One end of a robot's power-electronics box has a window, 68 wide and 104 high, that needs a see-through cover which lets air out or in. A fan with a 35 mm opening sits at the opposite end. Taking the window's lower inboard corner as datum, x outboard: M3 screws pass the frame at x = 12 and 62, heights −5 and 110. The cover lies inside the frame. The box's back is at x = −14, its floor at −16, its door's inner face at x = 81 and the deck above at 121. That deck's folded edge hangs down to 102, from x = 75 outward. A 20 mm block for the door's screw is glued on at x = 61 to 81, heights 64 to 84. The box sees dust and some splashes. One is made a year.

Air must leave as easily as the fan moves it. Six slots of 46 x 5 mm give about 1,360 mm², against 962 mm² in the fan's 35 mm opening. They are only 5 mm high, which keeps fingers from the board, though a thin leaf lying flat can slip through, and 5 mm bars remain between them.

Clear acrylic, 3 mm thick, shows the board's lights and takes the glued block. It is laser-cut in one pass, slots and holes included, so the slots cost no further step.

- The pane is 91 x 128 mm and overlaps the window all round.
- A notch of 8 x 15 mm in the upper outboard corner clears the deck's folded edge by 2 mm.
- The slots end at x = 57, which leaves 4 mm of solid pane beside the door's block.
- Four 3.4 mm holes take M3 screws with play, so the acrylic isn't strained.

The slots don't keep out a direct jet of water. Alone they wouldn't stop splashes either, since drops would fly straight through them to the board. So a hood of clear acrylic is glued on outside, over all six slots: closed above and at the sides, open below at height 7, and 50 mm wide and 20 mm deep inside. Its mouth of 1,000 mm² still exceeds the fan's 962 mm², and it shields the slots from leaves too. Its front hangs 5 mm below the lowest slot, which stops drops that fall or fly level. Drops thrown up from below, steeper than 1 in 4, can still get in.

The hood's front, roof and sides are cut from the same 3 mm sheet. It stands 23 mm out from the pane, with 6 mm to spare at each side of the window, so the pane goes in from inside the box, hood first.

The model, in build123d:

```python
"""Vent pane. x points inboard, against the brief's x, and y up; the brief's datum lies at x = -114, y = 184. The face on z = 0 lies against the frame."""

from functools import cache
from build123d import *

CLEAR = {3: 3.4, 4: 4.5, 5: 5.5, 6: 6.6, 8: 9.0}
X, Y, Z = Vector(1, 0, 0), Vector(0, 1, 0), Vector(0, 0, 1)
PROFILE = 20
POST_X = 88
SIDE_X = POST_X + PROFILE / 2
PANE_T = 3
TIER_X = 192
SILL_Z = 286
BOX_X = 198
BOX_Z = 166
BOX_TOP = 303
BOX_PANE_SCREWS = [(x, z) for x in (-176, -126) for z in (179, 294)]
FAN_AT = (-143, 262)


def frame(at, z_dir=Z, x_dir=None):
    """A place whose z axis points along z_dir."""
    z_dir = Vector(z_dir)
    return Plane(origin=Vector(at), x_dir=x_dir or (Y if abs(z_dir.X) > 0.5 else X), z_dir=z_dir).location


def boss(d, length, points=((0, 0, 0),), way=Z, mode=Mode.ADD):
    """A cylinder from each point along way."""
    with Locations(*[frame(p, way) for p in points]):
        Cylinder(d / 2, length, align=(Align.CENTER, Align.CENTER, Align.MIN), mode=mode)


def drilled(d, depth, points=((0, 0, 0),), way=Z):
    boss(d, depth, points, way, Mode.SUBTRACT)


def outline(points):
    """A face through (x, y) or (x, y, corner radius)."""
    corners = [p[:2] for p in points]
    if sum(a[0] * b[1] - b[0] * a[1] for a, b in zip(corners, corners[1:] + corners[:1])) < 0:
        corners.reverse()
    with BuildSketch() as sketch:
        Polygon(*corners, align=None)
        for x, y, radius in (p for p in points if len(p) == 3):
            fillet(sketch.vertices().sort_by_distance((x, y, 0))[0], radius)
    return sketch.sketch


def prism(points, start, end, along="z", mode=Mode.ADD):
    """An outline in (x, y), (y, z) or (x, z), extruded along the third axis."""
    plane, way = {"z": (Plane.XY.offset(start), Z), "x": (Plane.YZ.offset(start), X), "y": (Plane.XZ.offset(-start), Y)}[along]
    extrude(plane * outline(points), amount=end - start, dir=way, mode=mode)


def oblong(xs, ys, radius=0):
    return [(x, y, radius) if radius else (x, y) for x, y in ((xs[0], ys[0]), (xs[1], ys[0]), (xs[1], ys[1]), (xs[0], ys[1]))]


def box_pane():
    prism([(PANE_T - BOX_X, BOX_Z + 5, 2), (-SIDE_X - 6, BOX_Z + 5, 2), (-SIDE_X - 6, BOX_TOP - 4, 2), (5 - TIER_X, BOX_TOP - 4, 2), (5 - TIER_X, SILL_Z - 2, 2), (PANE_T - BOX_X, SILL_Z - 2, 2)], 0, PANE_T)
    drilled(CLEAR[3], PANE_T, BOX_PANE_SCREWS)


@cache
def make_vent_pane():
    with BuildPart() as pane:
        box_pane()
        for z in range(196, 250, 10):
            prism(oblong((FAN_AT[0] - 28, FAN_AT[0] + 18), (z, z + 5), 2), 0, PANE_T, mode=Mode.SUBTRACT)
        x, mouth, roof = FAN_AT[0] - 5, 191, 254
        prism(oblong((x - 25 - PANE_T, x + 25 + PANE_T), (mouth, roof + PANE_T)), -20 - PANE_T, 0)  # splash hood, glued on; it stands out through the window
        prism(oblong((x - 25, x + 25), (mouth, roof)), -20, 0, mode=Mode.SUBTRACT)  # its inside, open below
    return pane.part


result = make_vent_pane()
```
